- Clamps a camera adapter to a microscope's tube by finger force, many times a day.
- Runs in an M3 × 0.5 thread through the wall of a sleeve, from 18 to 22 mm from the sleeve's axis.
- Presses directly on tubes of 33 to 35.9 mm outside diameter, so it meets them 16.5 to 17.95 mm from the axis. It must not scar them.
- With no tube in place it may be run in until it meets a surface 14.75 mm from the axis, in a groove 2.8 mm wide. The head must still be free of the sleeve then.
- Finger torque 0.15 N m, which gives about 250 N at the tip.
- Wiped with 70% ethanol; 400 a year.

The tube must not suffer, so the screw is brass, softer than a steel tube. I turn it from 5/16 inch hexagon bar: the 7.94 mm flats are the finger grip and need no knurling. The head is 3 mm thick, with its corners turned down to 8.7 mm and a small dimple in the end.

The shank is 10 mm long. Run fully in to 14.75 mm, it leaves the head 2.75 mm clear of the sleeve; on the smallest tube the gap is 4.5 mm. A 0.5 mm chamfer leaves a 2 mm tip, which fits the groove and starts the thread.

Under the head a relief of 2.3 mm diameter, 1.1 mm wide, lets the threading tool run out. It is the weakest section in torsion: 16 × 150/(π × 2.3³) = 63 MPa, well within brass. The finished screw is blackened.

The model, in OpenSCAD:

```openscad
// Thumbscrew. Z = 0 is the underside of the head; the tip points down, which is towards the sleeve's axis in use.

$fn = 96;

EDGE = 0.3;  // broken edges
LEAD = 0.5;  // lead-in chamfers
M3 = 3;
THUMB_L = 10;
HEAD_D = 8.7;
HEAD_AF = 7.94;
HEAD_T = 3;
DIMPLE_D = 1.6;
THUMB_RELIEF_D = 2.3;  // a relief in place of the thread's run-out
THUMB_RELIEF_W = 1.1;
eps = 0.01;

// A hexagon with its corners turned down to a chamfered round.
module head() {
    intersection() {
        rotate_extrude()
            polygon([
                [0, 0],
                [HEAD_D / 2 - EDGE, 0],
                [HEAD_D / 2, EDGE],
                [HEAD_D / 2, HEAD_T - EDGE],
                [HEAD_D / 2 - EDGE, HEAD_T],
                [0, HEAD_T]
            ]);
        translate([0, 0, -eps])
            cylinder(r = HEAD_AF / 2 / cos(30), h = HEAD_T + 2 * eps, $fn = 6);
    }
}

module dimple() {
    translate([0, 0, HEAD_T - DIMPLE_D / 2])
        cylinder(r1 = 0, r2 = DIMPLE_D / 2 + eps, h = DIMPLE_D / 2 + eps);
}

// The thread and its relief, sunk into the head by eps.
module shank() {
    rotate_extrude()
        polygon([
            [0, -THUMB_L],
            [M3 / 2 - LEAD, -THUMB_L],
            [M3 / 2, -THUMB_L + LEAD],
            [M3 / 2, -THUMB_RELIEF_W],
            [THUMB_RELIEF_D / 2, -THUMB_RELIEF_W],
            [THUMB_RELIEF_D / 2, eps],
            [0, eps]
        ]);
}

union() {
    difference() {
        head();
        dimple();
    }
    shank();
}
```
